On a router's long axis a ball nut spins at up to 1250 rpm round a fixed screw. This part encloses the nut and also passes on the blow when the axis runs into its end buffer. The nut's flange is 80 mm in diameter. At one end the part meets a square mounting plate, and at the other a thick ring that strikes the buffer; the facing surfaces of the two are 208 mm apart, square to the screw's axis. A fixed wall runs alongside, 56 mm from that axis, and a fixed ledge overhead, 51 mm from it. The blow reaches about 16 kN along the axis. There is dust and grease. Make 60 a year.

Guard and strut can be one piece if it is a round tube on the screw's axis, because the blow then passes through it without bending. I take S235 tube, 90 outside with a 2 mm wall, sawn to 208 and welded to the plate and the ring.

The 86 mm bore clears the spinning 80 mm flange by 3 all round. Outside, 11 mm remain to the wall and 6 to the ledge. The section is π/4 x (90² - 86²) = 553 mm², so 16 kN gives 29 MPa, far below the yield of 235. At little more than two diameters long, the tube won't buckle. It has no openings, so nothing can reach the nut from the side.

The part in build123d (millimetres):

```python
"""X nut guard. z runs along the screw's axis; the tube meets the ring at z = -272 and the plate at z = -64."""

from build123d import *

REAR = (1, 0, 0)
TO_FAR = (0, 1, 0)
UP = (0, 0, 1)
SHEET = 2
SPINDLE_X = 2120
X_TRAVEL = 3050
X_START = 75
X_OVERRUN = 25
X_RANGE = (X_START - SPINDLE_X - X_OVERRUN, X_START + X_TRAVEL - SPINDLE_X + X_OVERRUN)
X_BUFFER_L = 50
HOUSING_L = 60
NUT_GUARD_D = 90
NUT_GUARD_FLANGE = 4
NUT_GUARD_NOSE = 8
X_SCREW_X = (290, 4130)
X_DRIVE_X = 2690
X_NOSE_Z = X_SCREW_X[0] + X_BUFFER_L - X_RANGE[0] - X_DRIVE_X
CUT = Mode.SUBTRACT
NORMAL = {"X": REAR, "Y": TO_FAR, "Z": UP}


def across(axis, at):
    """The sketch plane square to an axis: (y, z) across X, (x, z) across Y, (x, y) across Z."""
    return {"X": Plane.YZ.offset(at), "Y": Plane.XZ.offset(-at), "Z": Plane.XY.offset(at)}[axis]


def rod(axis, span, diameter, centres=((0, 0),), mode=Mode.ADD, bore=0):
    with BuildSketch(across(axis, min(span))) as section:
        with Locations(*centres):
            Circle(diameter / 2)
            if bore:
                Circle(bore / 2, mode=CUT)
    extrude(section.sketch, abs(span[1] - span[0]), dir=NORMAL[axis], mode=mode)


nose = X_NOSE_Z

with BuildPart() as tube:
    rod("Z", (nose + NUT_GUARD_NOSE, -HOUSING_L - NUT_GUARD_FLANGE), NUT_GUARD_D, bore=NUT_GUARD_D - 2 * SHEET)

result = tube.part
```
